Inside a child's bedside clock one frame carries the electronics above a main board 54 wide. From the table and the plan's centre (x right, y back, z up, mm): it stands on posts at z 9.5, with screws at x ±34, y 2.5 and 24.5, and 2 mm pegs at ±34, -4. It holds a display board with its back at y -22.4 (screws ±18, z 48; ±27.5, z 80), from which a plug 13.8 wide stands out 7.3 at x 0, z 47; a speaker box on ears at x ±27, z 39 and 55, seated at y -1.4; an encoder board facing back at y 13.5 (screws ±17, z 82; 7 mm bush between them); and a night-light board 44.8 x 42.5, 1.44 to 1.76 thick, at z 108.5. Leads rise behind the display to the encoder board at x -14.5 and to the night-light board at x 13. The cover's back is screwed to it at x ±11, z 82, where its inside lies at y 35.5. Screws are 2.5 x 8. Fitting the volume knob pushes the encoder forward with up to 90 N. Yearly need: 30,000.

One ABS moulding fixes all these positions relative to each other, and nearly everything on it faces front or back, so it is drawn that way. Only the feet need a slide.

A plate 61 wide and 2 thick stands between display and speaker, arched up to z 20 over the main board. Gussets run from it to the feet, and 11 deep flanges stiffen its edges. Behind its top a bridge holds the encoder board, and two ribbed posts reach the cover, so the tall plate is tied at both ends.

The knob's push pulls on two screws: 45 N each over π x 2.5 x 4.4 = 35 mm² of thread is 1.3 MPa, little for ABS.

The night-light board slides into 1.9 slots from the front. Small ribs there stand 1.3 apart and are crushed by any board from 1.44 to 1.76, so it neither jams nor buzzes.

CAD program (CadQuery, mm):

```python
"""Chassis. An upright plate on two feet; a bridge behind it carries the encoder and the night light and is screwed to the shell"""

import math
import cadquery as cq

HEIGHT = 140
WIDTH = 103
DEPTH = 80  # front to back
PLAN_N = 2.6  # fullness of the oval plan; 2 is an ellipse
TAPER = 1.7  # lean of the sides, degrees
RISE = 49  # of the dome
DOME_N = 2.25  # fullness of the dome
SEAM = 5.5  # where the shell meets the base
RIM_EDGE = [(SEAM, 0.7), (SEAM + 0.4, 0.25), (SEAM + 1.2, 0)]  # the shell's rounded lower edge: height, inset
WALL = 2
RIB = 1.2
DRAFT = 0.6
ROOT = 0.5  # radius where a boss meets its wall
SCREW_L = 8
BOSS, PILOT, CLEAR = 5, 2, 2.8
PEG_HOLE = 2.2
BOARD = 1.6
DECK = 9.5  # main board and chassis lie at this height
DISPLAY_SOCKET_Z = 47
DISPLAY_Y = -24  # the board's LED side
DISPLAY_SCREWS = [(-18, 48), (18, 48), (-27.5, 80), (27.5, 80)]
PLATE_Y = -16.4  # its front
PLATE_BACK = PLATE_Y + WALL
PLATE_W, ARCH_Z = 61, 20
FOOT_END, FOOT_HIGH, FOOT_LOW, FOOT_T = 28, 38, 14, 2.8
FLANGE_LOW, FLANGE_TOP, FLANGE_D = 30, 84, 11  # flanges stiffen the plate
FOOT_X, FOOT_OUT = 34, 37.5
FOOT_TABS, FOOT_SCREWS, FOOT_PEG = [(-7, 7), (21, FOOT_END)], (2.5, 24.5), -4
BRIDGE_W, BRIDGE_LOW, BRIDGE_TOP, BRIDGE_BACK, BRIDGE_WALL = 49.6, 72.5, 113, 22.3, 1.8
PLUG_WINDOW = (20, 12)
CLIP_X, CLIP_Z, CLIP, CLIP_GAP = 13.7, 59, (9, 4), 3.5
CONTROL_Y = 13.5  # the board's encoder side
KNOB_Z = 82
CONTROL_SCREWS = [(-17, KNOB_Z), (17, KNOB_Z)]
SHELL_SCREWS, SHELL_SCREW_Y = [(-11, KNOB_Z), (11, KNOB_Z)], 37.1  # they lock the shell and tie the chassis's top to it
CRUSH = 0.15
BUSH = 7
LIGHT_Z = 108.5
RAIL, RAIL_X, RAIL_SLOT = 2.1, 20.6, 1.9  # the board slides in from the front; the display board shuts it in
GRIP_X, GRIP_L, GRIP_LEAD_IN, GRIP_V = 21, 3, 1.5, 0.6  # crush ribs at the slots' closed end: place, length, ramp, and size of the V
SPEAKER_Z = 47
EAR_X = 27
EAR_Z = 8
EAR_SOCKET = 0.6
SLOPE = math.tan(math.radians(DRAFT))
LEAN = math.tan(math.radians(TAPER))
FEET = [(s * FOOT_X, y) for s in (-1, 1) for y in FOOT_SCREWS]
FOOT_PEGS = [(s * FOOT_X, FOOT_PEG) for s in (-1, 1)]
EARS = [(sx * EAR_X, sz * EAR_Z) for sx in (-1, 1) for sz in (-1, 1)]


def front(y, x=0, z=0):
    """A plane at y that faces the viewer; on it x and y are the product's x and z."""
    return cq.Plane(origin=(x, y, z), xDir=(1, 0, 0), normal=(0, -1, 0))


def rear(y, x=0, z=0):
    """A plane at y that faces the back; on it x runs to the product's left and y runs up."""
    return cq.Plane(origin=(x, y, z), xDir=(-1, 0, 0), normal=(0, 1, 0))


def copies(shape, plane, points):
    """The shape, set on the plane at each of the points."""
    return cq.Workplane(plane).pushPoints(points).eachpoint(lambda loc: shape.moved(loc), True)


def boss(d, length, root=ROOT):
    """A drafted post, d across at its tip, that runs out into its wall with a radius."""
    foot = d / 2 + length * SLOPE
    run = root * math.tan(math.radians(45 - DRAFT / 2))  # from the corner to the ends of the radius
    k = 1 - root / math.hypot(run, root)
    a = math.radians(DRAFT)
    return (
        cq.Workplane("XZ")
        .moveTo(0, 0)
        .lineTo(foot + run, 0)
        .threePointArc((foot + run * k, root * k), (foot - run * math.sin(a), run * math.cos(a)))
        .lineTo(d / 2, length)
        .lineTo(0, length)
        .close()
        .revolve(360, (0, 0), (0, 1))
        .val()
    )


def pilot_hole(depth):
    """The hole for a screw, down from a boss's top, with its lead-in."""
    hole = cq.Solid.makeCone(PILOT / 2 + (3 - depth) * SLOPE, PILOT / 2 + 3 * SLOPE, depth, cq.Vector(0, 0, -depth))
    lead_in = cq.Solid.makeCone(PILOT / 2, PILOT / 2 + 0.3, 0.3, cq.Vector(0, 0, -0.3))
    return hole.fuse(lead_in)


def oval(inset, z=0, shrink=1):
    """The plan, inset from the widest line; toward the crown it shrinks and rounds off to an ellipse."""
    n, points = 2 + (PLAN_N - 2) * shrink, []
    for k in range(32):
        c, s = math.cos(k * math.pi / 16), math.sin(k * math.pi / 16)
        r = shrink * (abs(c) ** n + abs(s) ** n) ** (-1 / n)
        points.append(cq.Vector((WIDTH / 2 - inset) * r * c, (DEPTH / 2 - inset) * r * s, z))
    return cq.Wire.assembleEdges([cq.Edge.makeSpline(points, periodic=True, parameters=list(range(33)))])


def dome(inset, foot):
    """The solid inside the outer skin, or inside a surface that lies inset under it, from the height foot up."""
    shoulder = HEIGHT - RISE
    rows = [(foot + (shoulder - foot) * k / 11, 1) for k in range(11)]
    for k in range(10):
        c, s = math.cos(math.radians(87.5 * k / 9)), math.sin(math.radians(87.5 * k / 9))
        r = (c**DOME_N + s**DOME_N) ** (-1 / DOME_N)
        rows.append((shoulder + (RISE - inset) * r * s, r * c))
    wires = [oval(inset + (z - RIM_EDGE[-1][0]) * LEAN, z, shrink) for z, shrink in rows]
    return cq.Workplane(obj=cq.Solid.makeLoft(wires))


def shell_room():
    return dome(WALL, SEAM - 1)


def foot_top(y):
    """The height of the feet's drafted upper face."""
    return DECK + FOOT_T - (y - FOOT_TABS[0][0]) * SLOPE


def bridge_block(inset, end):
    """The bridge's outside from the plate back to y = end, or the room that lies inset inside its cheeks, open above and below."""
    return (
        cq.Workplane(rear(PLATE_Y, z=BRIDGE_LOW))
        .rect(BRIDGE_W - 2 * inset, BRIDGE_TOP - BRIDGE_LOW + inset, centered=(True, False))
        .extrude(end - PLATE_Y, taper=DRAFT)
    )


def clip_windows():
    """The room under the two lead clips, open through the plate."""
    return (
        cq.Workplane(rear(PLATE_Y, z=CLIP_Z))
        .pushPoints([(-CLIP_X - RIB, 0), (CLIP_X + RIB, 0)])
        .rect(CLIP[0] - 0.4, CLIP[1] + 2)
        .extrude(WALL + CLIP_GAP, taper=DRAFT)
    )


def shell_posts():
    """Two ribbed posts on the bridge, whose tips lie against the inside of the shell."""
    length = SHELL_SCREW_Y - 1.4 - BRIDGE_BACK
    posts = cq.Workplane().union(copies(boss(BOSS, length), rear(BRIDGE_BACK), SHELL_SCREWS))
    for x, z in SHELL_SCREWS:
        rib = (
            cq.Workplane(rear(BRIDGE_BACK, x, z))
            .rect(RIB + 0.3, 3 * BOSS)
            .workplane(offset=length - 3)
            .rect(RIB, BOSS + 2)
            .loft(ruled=True)
        )
        posts = posts.union(rib)
    posts = posts.intersect(shell_room())
    return posts.cut(copies(pilot_hole(length - 0.5), rear(BRIDGE_BACK + length), SHELL_SCREWS))


def rail_ribs():
    """A V rib on each rail is crushed by the night-light board, thick or thin, and keeps it from buzzing"""
    ribs = cq.Workplane()
    height = GRIP_V * math.sqrt(3) / 2
    for x in (-GRIP_X, GRIP_X):
        for up in (-1, 1):
            sections = []
            for run, grip in ((0, CRUSH), (GRIP_L, CRUSH), (GRIP_L + GRIP_LEAD_IN, CRUSH - GRIP_V)):
                y = BRIDGE_BACK - BRIDGE_WALL - run
                tip = LIGHT_Z + BOARD / 2 + up * (BOARD / 2 - grip)
                root = tip + up * height
                corners = [(x, y, tip), (x - GRIP_V / 2, y, root), (x + GRIP_V / 2, y, root)]
                sections.append(cq.Wire.makePolygon([cq.Vector(*p) for p in corners], close=True))
            ribs = ribs.union(cq.Workplane(obj=cq.Solid.makeLoft(sections, True)))
    return ribs


side, inner = PLATE_W / 2, BRIDGE_BACK - BRIDGE_WALL
narrow = (FOOT_END - PLATE_BACK) * SLOPE

arch = (
    cq.Workplane(rear(PLATE_Y))
    .rect(PLATE_W - 2 * WALL - 0.4, 2 * ARCH_Z)
    .extrude(WALL)
    .edges("|Y")
    .fillet(4)
)
plug_window = (
    cq.Workplane(rear(PLATE_Y, z=DISPLAY_SOCKET_Z))
    .rect(*PLUG_WINDOW)
    .extrude(WALL)
    .edges("|Y")
    .fillet(2)
)
chassis = (
    cq.Workplane(rear(PLATE_Y, z=DECK))
    .rect(PLATE_W, BRIDGE_TOP - DECK, centered=(True, False))
    .extrude(WALL)
    .edges("|Y and >Z")
    .fillet(4)
    .cut(arch)
    .cut(plug_window)
)

for s in (-1, 1):  # gussets, with a flange up each edge of the plate
    x = s * (side - WALL / 2 - 0.1)
    gusset = (
        cq.Workplane(rear(PLATE_BACK, x, DECK))
        .rect(WALL + 0.2, FOOT_HIGH - DECK, centered=(True, False))
        .workplane(offset=FOOT_END - PLATE_BACK)
        .rect(WALL + 0.2 - 2 * narrow, FOOT_LOW - DECK, centered=(True, False))
        .loft(ruled=True)
    )
    flange = (
        cq.Workplane(rear(PLATE_BACK, x, FLANGE_LOW))
        .rect(WALL + 0.2, FLANGE_TOP - FLANGE_LOW, centered=(True, False))
        .extrude(FLANGE_D, taper=DRAFT)
    )
    chassis = chassis.union(gusset).union(flange)
    for y0, y1 in FOOT_TABS:
        tab = (
            cq.Workplane("YZ", origin=(x, 0, 0))
            .polyline([(y0, DECK), (y1, DECK), (y1, foot_top(y1)), (y0, foot_top(y0))])
            .close()
            .extrude(s * FOOT_OUT - x)
        )
        chassis = chassis.union(tab)
chassis = chassis.edges("|Z and (>X or <X)").fillet(2.5)
deck = cq.Workplane("XY", origin=(0, 0, DECK))
chassis = chassis.cut(deck.pushPoints(FEET).circle(CLEAR / 2).extrude(5))
deck = cq.Workplane("XY", origin=(0, 0, DECK))
chassis = chassis.cut(deck.pushPoints(FOOT_PEGS).circle(PEG_HOLE / 2).extrude(5))

chassis = chassis.union(bridge_block(0, BRIDGE_BACK)).cut(bridge_block(BRIDGE_WALL, inner))
chassis = chassis.union(copies(boss(BOSS, inner - CONTROL_Y), front(inner), CONTROL_SCREWS))
chassis = chassis.cut(copies(pilot_hole(SCREW_L - BOARD + 1.5), front(CONTROL_Y), CONTROL_SCREWS))
bush_hole = cq.Workplane(rear(inner, z=KNOB_Z)).circle(BUSH / 2 + 0.15).extrude(BRIDGE_WALL)
bush_lead_in = cq.Solid.makeCone(
    BUSH / 2 + 0.55, BUSH / 2 + 0.15, 0.4, cq.Vector(0, inner, KNOB_Z), cq.Vector(0, 1, 0)
)
chassis = chassis.cut(bush_hole).cut(cq.Workplane(obj=bush_lead_in))
chassis = chassis.union(shell_posts())

rails = (  # the night-light board's rails, which open toward the front
    cq.Workplane(front(inner, z=LIGHT_Z + BOARD / 2))
    .rarray(2 * RAIL_X + 3, RAIL_SLOT + RAIL, 2, 2)
    .rect(3, RAIL)
    .extrude(inner - PLATE_Y, taper=DRAFT)
)
chassis = chassis.union(rails).union(rail_ribs())

chassis = chassis.union(copies(boss(BOSS, PLATE_Y - DISPLAY_Y - BOARD, root=0.4), front(PLATE_Y), DISPLAY_SCREWS))
chassis = chassis.cut(copies(pilot_hole(SCREW_L - BOARD + 0.2), front(DISPLAY_Y + BOARD), DISPLAY_SCREWS))
chassis = chassis.union(copies(boss(BOSS, EAR_SOCKET - WALL - PLATE_BACK), rear(PLATE_BACK, z=SPEAKER_Z), EARS))
chassis = chassis.cut(copies(pilot_hole(EAR_SOCKET - WALL - PLATE_BACK), rear(EAR_SOCKET - WALL, z=SPEAKER_Z), EARS))

clips = (
    cq.Workplane(rear(PLATE_BACK, z=CLIP_Z))
    .pushPoints([(-CLIP_X, 0), (CLIP_X, 0)])
    .rect(*CLIP)
    .extrude(CLIP_GAP + 1.3, taper=DRAFT)
)
chassis = chassis.union(clips).cut(clip_windows())

result = chassis
```
